This is the body of a 12.5 mm wide supply slice in a rail-mounted controller: it holds one board and takes a swing-in wiring block. x runs up the cabinet, z forward from the rail side, y across the slice.

- Lid: closes it at y 11.2. Its four snap hooks meet the shell's at y 7, and a 1.8 mm hole in it takes the end of the bar.
- Board: 1.6 mm, near face at y 8.8, 2.2 mm holes at (x, z) (-36, 33), (41, 35) and (34, 63). Its contact tongues stick out forward between x -44 and 22. One more tongue, at x -17 to -1, points back to z 15.
- Wiring block: hooks on a 3 mm bar at x -46.8, z 52.3, at least 8 mm long. It latches in a slot 8 mm wide at x 27.4, z 72 to 74. It is coded by four pairs of 1 mm ribs at 11.4 mm pitch.
- Base: rim at z 21. Its 1.5 mm end walls have openings with upper edges at z 9.75: one at the lower end, y 2.7 to 11.4; two at the upper end, y 2.7 to 6.7 and from 8.7.
- Label and light guide: the label, 0.5 mm thick, lies flush at z 79, x 30 to 46. Under it the guide's pipes take up x 32.5 to 45.2, y 1.9 to 4.7, and its 1 mm bar reaches y 5.7.
- End plate: covers the outer side up to z 39. Its edges reach in to y 0.25 beyond x -47.8 and 47.8.

The block may be pulled forward with 50 N. Warm air must escape at the top. 10,000 a year, 0 to 55 °C.

The pull on the wiring block sets the strong points. I mould the shell in flame-retardant polycarbonate, open toward the lid, with the hinge bar in one piece with it.

The bar spans 8.5 mm between its cheeks and ends in a 1.5 mm pin for the lid, so it is held at both ends. If it took all 50 N, the moment would be 106 N·mm and the stress about 44 MPa, under the 60 MPa or so at yield.

Two legs, 8.3 mm wide and 1.5 mm thick, snap into the base. The upper one is notched at its tip so that it has a barb in each of the two openings. At the notch 5.9 mm of width is left, and this leg alone would see about 35 MPa at 50 N. Snapping in bends it by 0.7 mm over 11 mm, a strain of 1.2 %.

Three posts with 1.8 mm pins set the board. The front steps down from a tower, which has the latch slot, to a deck sloping at 5.5° under the block. A lattice of six cells, up to 4.5 mm wide, lets the air out.

The model, in FreeCAD:

```python
"""Supply shell."""

from math import hypot, radians, tan
import FreeCAD as App
import Part
from FreeCAD import Vector

BOTH = (1, -1)
WALL = 1.5
FILM = 0.5
DRAFT, SHUT_OFF = 0.6, 2.5  # degrees
PLAY = 0.2  # behind barbs and beside the board
HALF = 12.4
BACK, FOOT, FRONT = -49, 49.5, 51.5  # x of the lower end, and of the upper end at the foot and at the rim
RIM, CEILING, TOP = 21, 76.5, 79
LAND_Y = -1
SIDE_Y = 0.4
GROOVES, GROOVE = (-44.5, -38.8, -33, -27.2, 37.5, 43.3), 1.3
LAND_END = 46.7
RAIL_X = -9
FLOOR = 1.9
VENT_ROWS, VENT_H = [3 + 3 * n for n in range(6)], 1.5
ARCH = [(52.3, 38), (52.6, 51), (52, 64), (50, 78)]  # x, z of the lattice's cross ribs
RIDGE, FIN, CELL_W, LATTICE_X = 2, 1.2, 4.5, 48.6
CELL_ROWS = ((39.1, 50.7, 50.4), (51.8, 63.5, 50.1), (64.6, 75.7, 48.3))  # z from, z to, x of the inner edge
END = [(FRONT, RIM), *ARCH, (48.7, 78), (48.7, 77.6), (47.6, 77.6), (47.6, 78.3), (47, TOP)]
END_ROOM = [(FRONT - WALL, RIM + WALL), *[(x - WALL, z) for x, z in ARCH[:3]], (LATTICE_X, CEILING)]
RAKE = 5.5
LOW_HOOKS = [(-41.6, 26.5, 3.4, 1), (40.4, 26.5, 3.4, 1)]  # x, z, width of the window, side of the arm
SUPPLY_HOOKS = [(32.6, 72.2, 2, -1), (41, 72.2, 2, -1), *LOW_HOOKS]
SUPPLY_POSTS = [(-36, 33), (41, 35), (34, 63)]
SUPPLY_LEG = (11.2, 2.9)
MULLION = (6.5, 8.9)
LEG_SEAT, LEG_PLAY, BARB = VENT_ROWS[2] + VENT_H / 2, 0.1, 0.7
LID_Y, SUPPLY_FLOOR, SUPPLY_CATCH, SUPPLY_RIDGE = 11.2, 1.7, 7, 6.4
TOWER_X, BAR = 27.4, (-46.8, 52.3)
CODING_RIBS = [-14.7 + 11.4 * n + side for n in range(4) for side in BOTH]
TONGUES = [-39 + 11.3 * n for n in range(6)]
TONGUE_W = 9.4
LAMPS = [44.6 - 2.3 * n for n in range(6)]
LAMP_Y = 3.3
PIPE_W = 1.2
PIPE_D = 2.8
PANEL_NOTCH = ((-1.4, -0.2), (-1.4, 1.3), (1.4, 1.3), (1.4, -0.2))
SUPPLY_PANEL = [(30, -0.2), *[(x + dx, y) for x in GROOVES[-2:] for dx, y in PANEL_NOTCH], (46, -0.2), (46, 11), (30, 11)]
SUPPLY_BOARD_Y = 8.8
PIN = 1.8
BUS_W = 16


def span(u0, u1, v0, v1):
    return [(u0, v0), (u1, v0), (u1, v1), (u0, v1)]


def about(u, v, width, height):
    return span(u - width / 2, u + width / 2, v - height / 2, v + height / 2)


def inset(outline, amount):
    """The outline with each side moved inwards, and its corners kept sharp."""
    befores, afters = outline[-1:] + outline[:-1], outline[1:] + outline[:1]
    area = sum(u * v1 - u1 * v for (u, v), (u1, v1) in zip(outline, afters))
    shift = amount if area > 0 else -amount
    points = []
    for (u0, v0), (u, v), (u1, v1) in zip(befores, outline, afters):
        a, b = hypot(u - u0, v - v0), hypot(u1 - u, v1 - v)
        au, av = (v0 - v) / a, (u - u0) / a
        bu, bv = (v - v1) / b, (u1 - u) / b
        scale = shift / (1 + au * bu + av * bv)
        points.append((u + scale * (au + bu), v + scale * (av + bv)))
    return points


def across(axis, outline, at):
    """The points of an outline square to an axis: (y, z) on X, (x, z) on Y, (x, y) on Z."""
    if axis == "X":
        return [Vector(at, u, v) for u, v in outline]
    if axis == "Y":
        return [Vector(u, at, v) for u, v in outline]
    return [Vector(u, v, at) for u, v in outline]


def prism(axis, outline, start, end, draft=DRAFT):
    """An outline at start that runs to end, narrowing by the draft."""
    first = across(axis, outline, start)
    last = across(axis, inset(outline, abs(end - start) * tan(radians(draft))), end)
    sides = [[first[i - 1], first[i], last[i], last[i - 1]] for i in range(len(first))]
    faces = [Part.Face(Part.makePolygon(points + points[:1])) for points in (first, last, *sides)]
    return Part.Solid(Part.Shell(faces))


def rounded(outline, start, end, radius):
    """A straight prism along x with its long edges rounded."""
    block = prism("X", outline, start, end, 0)
    return block.makeFillet(radius, [edge for edge in block.Edges if edge.BoundBox.XLength > 0.1])


def peg(places, diameter, start, end):
    """Round posts or holes along y; long ones are drafted."""
    length, radius = end - start, diameter / 2
    up = Vector(0, 1, 0)
    if length > 3:
        tip = radius - length * tan(radians(DRAFT))
        bodies = [Part.makeCone(radius, tip, length, Vector(x, start, z), up) for x, z in places]
    else:
        bodies = [Part.makeCylinder(radius, length, Vector(x, start, z), up) for x, z in places]
    return Part.makeCompound(bodies)


def deck(x):
    return 54.4 + x * tan(radians(RAKE))


BASE_ROOM = [(BACK + 0.3 + WALL, FLOOR), (FOOT + 0.2 - WALL, FLOOR), (FRONT - WALL, RIM), (BACK + WALL, RIM)]
SUPPLY_SIDE = [(BACK, RIM), *END, (TOWER_X + 1.6, TOP), (TOWER_X + 0.3, 76), (TOWER_X, deck(TOWER_X)), (-44, deck(-44)), (-45.5, 47), (BACK, 46)]
SUPPLY_ROOM = [(BACK + WALL, RIM + WALL), *END_ROOM, (TOWER_X + 2, CEILING), (TOWER_X + WALL, deck(TOWER_X) - WALL), (-43, deck(-43) - WALL), (-44.4, 45.8), (BACK + WALL, 44.8)]
HINGE_BAY = [(BACK - 1, 45.5), (-45.3, 46.8), (-43.8, deck(-43.8)), (-43.8, 57), (BACK - 1, 57)]
LATCH_SLOT, LATCH_L = about(TOWER_X + 1, 73, 4, 2), 8
INLETS, INLET_L = [about(BACK, 25.7 + 3.8 * n, 4, 2.4) for n in range(5)], 8
BUS_SLOT = about(RAIL_X, RIM + 1, BUS_W + 1.6, 3.4)


def lattice(body, y, rows, width):
    """One slice of the vent lattice: an arched ridge with two columns of three cells."""
    sections = [(x, min(z, 77.8)) for x, z in rows]
    wires = []
    for x, z in sections:
        points = [Vector(x - 0.2, y - width / 2, z), Vector(x + RIDGE, y - 0.4, z), Vector(x + RIDGE, y + 0.4, z), Vector(x - 0.2, y + width / 2, z)]
        wires.append(Part.makePolygon(points + points[:1]))
    body = body.fuse(Part.makeLoft(wires, True, True))
    x, z = ARCH[-1]
    body = body.cut(prism("Y", [(x, z), (x + 3, z - 1.3), (x + 3, z)], y - 6, y + 6, 0))
    body = body.cut(prism("Z", [(x + 0.3, y - 2.6), (x + 1.5, y), (x + 0.3, y + 2.6)], z, z - 1.1, 0))
    for low, high, inner in CELL_ROWS:
        for way in BOTH:
            body = body.cut(prism("X", span(y + way * FIN / 2, y + way * (FIN / 2 + CELL_W), low, high), 55, inner))
    return body


def hooks(body, places, outside, root, catch):
    """Snap hooks that meet their twins at the catch plane, each over its moulding window."""
    end = catch + 1.8
    for x, z, width, up in places:
        arm = prism("Y", about(x, z + up * 0.65, 5, 2.1), root, end)
        body = body.fuse(arm.common(prism("Y", about(x, z, width - 0.06, 6), outside, end, SHUT_OFF)))
        barb = [(catch + 0.3, z - up * 0.45), (catch + 1.9, z - up * 0.45), (catch + 1.9, z + up * 0.5)]
        body = body.cut(prism("X", barb, x - width / 2, x + width / 2, 0))
    for x, z, width, up in places:
        window = prism("Y", about(x, z - up * 0.95, 5, 3), outside, catch + PLAY / 2)
        body = body.cut(window.common(prism("Y", about(x, z + up * 0.45, width, 3), outside, catch + PLAY / 2, SHUT_OFF)))
    return body


LEG_CATCH = LEG_SEAT - LEG_PLAY
LEG = [(-0.1, RIM + 1), (-0.1, LEG_CATCH), (BARB, LEG_CATCH), (BARB, LEG_CATCH - 0.2), (-0.6, LEG_CATCH - 1.9), (-1.55, LEG_CATCH - 1.9),
       (-1.6, RIM - 0.6), (-2.1, RIM), (-2.1, RIM + 1)]  # out from the face that it snaps behind, z


def leg_outlines():
    """The upper and the lower leg, which follow the base's end walls and snap into a vent or window."""
    return [[(low + (high - low) * (z - FLOOR) / (RIM - FLOOR) + way * out, z) for out, z in LEG]
            for (low, _), (high, _), way in ((BASE_ROOM[1], BASE_ROOM[2], 1), (BASE_ROOM[0], BASE_ROOM[3], -1))]


def pilots(places, start, end):
    """Pins with a tapered tip, through a board's holes."""
    tips = [Part.makeCone(PIN / 2 - 0.06, 0.5, 0.6, Vector(x, end - 0.6, z), Vector(0, 1, 0)) for x, z in places]
    return peg(places, PIN, start, end - 0.6).fuse(Part.makeCompound(tips))


def light_guide_seat():
    middle, length = (LAMPS[0] + LAMPS[-1]) / 2, LAMPS[0] - LAMPS[-1] + PIPE_W + 0.3
    seat = prism("Z", about(middle, LAMP_Y, length, PIPE_D + 0.3), TOP, CEILING - 0.2, 0)
    return seat.fuse(prism("Z", about(middle, LAMP_Y + 0.5, length + 1, PIPE_D + 1.3), TOP, TOP - FILM - 1, 0))


def cheek(start, end):
    """An upright of the terminal block's hinge."""
    return prism("Y", span(BACK + 0.2, BAR[0] + 2, 45.5, BAR[1]), start, end, 0).fuse(peg([BAR], 4, start, end))


y = SUPPLY_RIDGE
shell = prism("Y", SUPPLY_SIDE, LID_Y, LAND_Y).cut(prism("Y", SUPPLY_ROOM, LID_Y, SUPPLY_FLOOR))
shell = shell.cut(prism("Y", [(-25, 23), (35.5, 23), (35.5, 55), (TOWER_X, 55), (-25, deck(-25) - 2)], SUPPLY_FLOOR, LAND_Y + WALL, 0))

# Grooved side
for outline in (*[about(x, 50, GROOVE, 70) for x in GROOVES], span(LAND_END, 60, 0, 90), span(-60, -LAND_END, 0, 90), span(-60, -43.3, 44, 90)):
    shell = shell.cut(prism("Y", outline, LAND_Y, SIDE_Y, 0))
for x0, x1 in ((31.6, 34.2), (34.8, 37), (38, 42)):
    shell = shell.cut(prism("Y", span(x0, x1, 66.5, 76), LAND_Y, LAND_Y + 0.2, 0))

# Lattice with its side rib, hollow arrow, slot and window
shell = shell.fuse(prism("Y", [(49.5, 39.3), (52.1, 39.3), *[(x - 0.2, z - 0.2) for x, z in ARCH[1:]], (48.9, 77.8)], SIDE_Y, SIDE_Y - 0.7, 0))
shell = lattice(shell, y, [(52.6, 50), *ARCH[1:]], 9.4)
shell = shell.fuse(prism("X", [(y - 3.6, 39), (y + 3.6, 39), (y + 0.3, 48.5), (y - 0.3, 48.5)], CELL_ROWS[0][2], 55.4))
shell = shell.cut(prism("X", [(y - 2.1, 40.1), (y + 2.1, 40.1), (y, 46)], 55.4, FRONT + 0.3))
shell = shell.cut(rounded(about(y, 34.3, 5.5, 1.1), 53, FRONT + 0.1, 0.5))
shell = shell.cut(rounded(about(y + 0.8, 28.7, 3.2, 3.8), 53, 50, 0.8))
shell = shell.cut(prism("X", about(8.8, 24, 3.4, 1.2), 53, FRONT - 0.4, 0))

# Bay for the terminal block, which is sold apart: latch slot, coding ribs, board slot and hinge bar
shell = shell.cut(prism("Y", LATCH_SLOT, LID_Y, LID_Y - LATCH_L))
for x in CODING_RIBS:
    shell = shell.fuse(prism("Z", span(x - 0.5, x + 0.5, LAND_Y + 0.4, 5.3), deck(x) - 0.5, deck(x) + 0.8, 0))
shell = shell.cut(prism("Y", span(-47, TONGUES[-1] + TONGUE_W / 2 + 0.4, 47.2, 60), LID_Y, SUPPLY_BOARD_Y - 0.55, 0))
shell = shell.cut(prism("Y", HINGE_BAY, LID_Y, SIDE_Y + WALL))
shell = shell.fuse(cheek(SIDE_Y, SIDE_Y + WALL))
shell = shell.fuse(peg([BAR], 3, SIDE_Y + WALL, LID_Y - 0.8))
shell = shell.fuse(peg([BAR], 1.5, LID_Y - 0.8, HALF - 0.2))
shell = shell.cut(peg([BAR], 1.1, SIDE_Y, SIDE_Y + 1.3))
shell = shell.cut(prism("Y", BUS_SLOT, LID_Y, SUPPLY_BOARD_Y - 0.2))
for outline in INLETS:
    shell = shell.cut(prism("Y", outline, LID_Y, LID_Y - INLET_L, SHUT_OFF))
shell = shell.cut(prism("Z", inset(SUPPLY_PANEL, -0.2), TOP, TOP - FILM, 0))
shell = shell.cut(light_guide_seat())
shell = hooks(shell, SUPPLY_HOOKS, LAND_Y, SUPPLY_FLOOR, SUPPLY_CATCH)
shell = shell.fuse(peg(SUPPLY_POSTS, 3.2, SUPPLY_FLOOR, SUPPLY_BOARD_Y - PLAY))
shell = shell.fuse(pilots(SUPPLY_POSTS, SUPPLY_BOARD_Y - PLAY, LID_Y - PLAY))

# Wide legs for the pull of the wiring; the upper one has a barb in each of two vents
for outline in leg_outlines():
    shell = shell.fuse(prism("Y", outline, *SUPPLY_LEG))
shell = shell.cut(prism("X", span(*MULLION, 0, LEG_SEAT), FRONT, 46, 0))

result = shell.removeSplitter()
Part.show(result)
```
